Guests take their goods from this tub, which rides in a powered drawer. Staff lift it out by hand to wash it.

Datum: middle of the carrier's floor, top face, y toward the guest.
- Carrier: a channel 202 mm wide inside. At y 0 and ±135, 13.5 mm up, screw ends stand 2.8 mm in from each side wall, which leaves 197 mm. The slides beside it rise to 31 mm. Screw heads 2.2 mm high lie on its floor.
- Hand-turned M4 screws come up through that floor at (±75, 0) and (±75, 148), reaching 6 mm above its top face.
- A drawer front is screwed on at the guest's end, near y 194: x ±50, 53 and 172 high.
- Room: 133 mm to each side, 227 mm high, in a round housing of 214 mm inside radius. At the far end, drive parts reach to y −164 below 60 mm, and −171 above.
- Holds 15 litres and 7.5 kg; 100 N on its rim when open.
- A spill must not leak out.
- 2,000 a year.

To hold 15 litres the tub must use the room above the slides as well as between them. It has two tiers: a sump 30 mm deep that sinks into the channel, and above it a body 264 mm wide that clears the slides by about 2 mm. Together they hold about 18 litres to the top of the rim, and 15.4 litres level with the dips in the side walls. Without the sump the latter would be only 13.6 litres.

It is one ABS moulding with 2.5 mm walls and 1 degree of draft. Large radii make it easy to wipe. The end toward the guest narrows to 140 mm, to stay inside a round housing.

The floor has no holes. Four blind bosses take threaded inserts from below, with 2.5 mm of plastic left above. A spill stays in up to the drawer front's lower screws, about 45 mm deep. Skids 2.8 mm high keep the floor off the screw heads.

Both side walls dip by 30 mm over the middle, so a hand reaches in. The holes for the drawer front are drilled in a jig, because they lie across the mould's draw.

CAD program (build123d, mm):

```python
"""Lower bin. Z = 0 is the underside of its floor, 2.8 mm (SKID_H) above the brief's datum; the carrier is called cradle here."""

import math
from build123d import *

DRAFT, FINE_DRAFT = 1, 0.6
FAR = 300
CLEAR = {3: 3.4, 4: 4.5, 5: 5.5, 6: 6.6, 8: 9, 10: 11}  # ISO 273, medium
BOSS_D = 8.4
RIB_T = 1.8
INSERT_D = 5
DECK_ZS = (332, 578)
CRADLE_Z = 12.5
CRADLE_T = 2
SKID_H = 2.8
BIN_Z = CRADLE_Z + CRADLE_T + SKID_H
BIN_HS, BIN_WALL, BIN_CORNER_R = (219, 241), 2.5, 22
BIN_HALF, BIN_FRONT_Y, BIN_SHOULDER_Y, BIN_END_Y, BIN_END_HALF = 132, -164, 160, 194, 70
SUMP_HALF, SUMP_H, SUMP_INSET = 97.5, 30, 14  # the bin's floor sinks between the slides
BIN_SCREW_X, BIN_SCREW_INSET, SUMP_SCREW_X, SUMP_SCREW_YS = 50, 50, 75, (0, 148)
SUMP_BOSS_D = 10
SUMP_BOSS_H = 7
BIN_DIP_L, BIN_DIP_H = 220, 30
SIDES = (-1, 1)


def slope(degrees):
    return math.tan(math.radians(degrees))


def pair(x, y):
    return [(sx * x, y) for sx in SIDES]


def level(z):
    return Plane.XY.offset(z)


def across(y):
    """The upright plane at y: its axes are the product's X and Z, its normal points to -Y."""
    return Plane.XZ.offset(-y)


def rounds(plane, spots, d, length, draft=0):
    """Round bosses or holes that stand on a plane; draft widens them."""
    way, far_d = plane.z_dir * math.copysign(1, length), d + 2 * abs(length) * slope(draft)
    seats = [Plane(plane.from_local_coords(spot), x_dir=plane.x_dir, z_dir=way) for spot in spots]
    return [Solid.make_cone(d / 2, far_d / 2, abs(length), seat) if draft else Solid.make_cylinder(d / 2, abs(length), seat) for seat in seats]


def holes(plane, spots, d, depth, draft=0):
    add(rounds(plane, spots, d, depth, draft), mode=Mode.SUBTRACT)


def drafted(outline, plane, length, draft, grow=0):
    """outline(grow) drawn from a plane over a length; draft widens it."""
    ends = ((plane, grow), (plane.offset(length), grow + abs(length) * slope(draft)))
    return Solid.make_loft([outline(g).face().outer_wire().moved(p.location) for p, g in ends], ruled=True)


def oblong(width, height, radius=None, at=(0, 0)):
    """A rounded rectangle, or without a radius a slot, as an outline that can grow."""
    def outline(grow):
        with BuildSketch() as sketch:
            with Locations(at):
                if radius:
                    RectangleRounded(width + 2 * grow, height + 2 * grow, radius + grow)
                else:
                    SlotOverall(width + 2 * grow, height + 2 * grow)
        return sketch.sketch
    return outline


def bin_end_y(drawer, height):
    return BIN_END_Y - (BIN_HS[drawer] - height) * slope(DRAFT)


DOOR_SEATS = [[(s * BIN_SCREW_X, bin_end_y(k, h + BOSS_D / 2), DECK_ZS[k] + BIN_Z + h)
               for h in (BIN_SCREW_INSET, BIN_HS[k] - BIN_SCREW_INSET) for s in SIDES] for k in (0, 1)]


def bin_outline(grow, inset=0, half_width=BIN_HALF):
    right = ((BIN_HALF, BIN_FRONT_Y), (BIN_HALF, BIN_SHOULDER_Y), (BIN_END_HALF, BIN_END_Y))
    with BuildSketch() as sketch:
        Polygon(*right, *[(-x, y) for x, y in reversed(right)], align=None)
        if inset:
            offset(amount=-inset, kind=Kind.INTERSECTION)
            Rectangle(2 * half_width, 2 * FAR, mode=Mode.INTERSECT)
        fillet(sketch.vertices(), BIN_CORNER_R)
        if grow:
            offset(amount=grow)
    return sketch.sketch


def sump_outline(grow):
    return bin_outline(grow, SUMP_INSET, SUMP_HALF)


def bin_body(drawer, inset):
    tiers = [drafted(outline, level(top + inset), foot - top, -DRAFT, -inset)
             for outline, foot, top in ((sump_outline, 0, SUMP_H + 1), (bin_outline, SUMP_H, BIN_HS[drawer]))]
    sump, tub = (tier.fillet(7 - inset, tier.faces().sort_by(Axis.Z)[0].edges()) for tier in tiers)
    body = (sump + tub).solid()
    ledge = body.faces().filter_by(Plane.XY).sort_by(Axis.Z)[1]
    return body.fillet(1.5 + inset, ledge.inner_wires()[0].edges())


BIN_FLOOR_SCREWS = [spot for y in SUMP_SCREW_YS for spot in pair(SUMP_SCREW_X, y)]


def bin_dip(drawer, grow=0):
    """The side walls dip in the middle, so that a hand reaches in."""
    top, end = BIN_HS[drawer] - grow, BIN_DIP_L / 2
    with BuildSketch(Plane.YZ.offset(-FAR)) as sketch:
        Polygon((-end - 10, top + 10), (BIN_DIP_H - end, top - BIN_DIP_H), (end - BIN_DIP_H, top - BIN_DIP_H), (end + 10, top + 10), align=None)
        fillet(sketch.vertices().sort_by(Axis.Y)[:2], BIN_DIP_H)
    return Solid.extrude(sketch.sketch.face(), (2 * FAR, 0, 0))


drawer = 0
drilled = True

with BuildPart() as part:
    add(bin_body(drawer, 0))
    add([bin_body(drawer, BIN_WALL), bin_dip(drawer)], mode=Mode.SUBTRACT)
    # Two skids keep the floor above the screw heads on the cradle; the four bosses are blind, so the floor holds a spill
    add([drafted(oblong(RIB_T, 2 * SUMP_SCREW_YS[1] - 20, 0.5, (side * SUMP_SCREW_X, 0)), Plane.XY, -SKID_H, -DRAFT) for side in SIDES])
    for height in (-SKID_H, SUMP_BOSS_H):
        add(rounds(Plane.XY, BIN_FLOOR_SCREWS, SUMP_BOSS_D, height, -DRAFT))
    fillet(part.edges().filter_by(lambda edge: edge.is_closed).filter_by_position(Axis.Z, SUMP_BOSS_H - 1, SUMP_BOSS_H + 1), BIN_WALL)
    holes(level(-SKID_H), BIN_FLOOR_SCREWS, INSERT_D, SKID_H + SUMP_BOSS_H - BIN_WALL, -FINE_DRAFT)
    if drilled:
        holes(across(BIN_END_Y), [(x, z - DECK_ZS[drawer] - BIN_Z) for x, _, z in DOOR_SEATS[drawer]], CLEAR[4] + 0.5, 10)

result = part.part
```
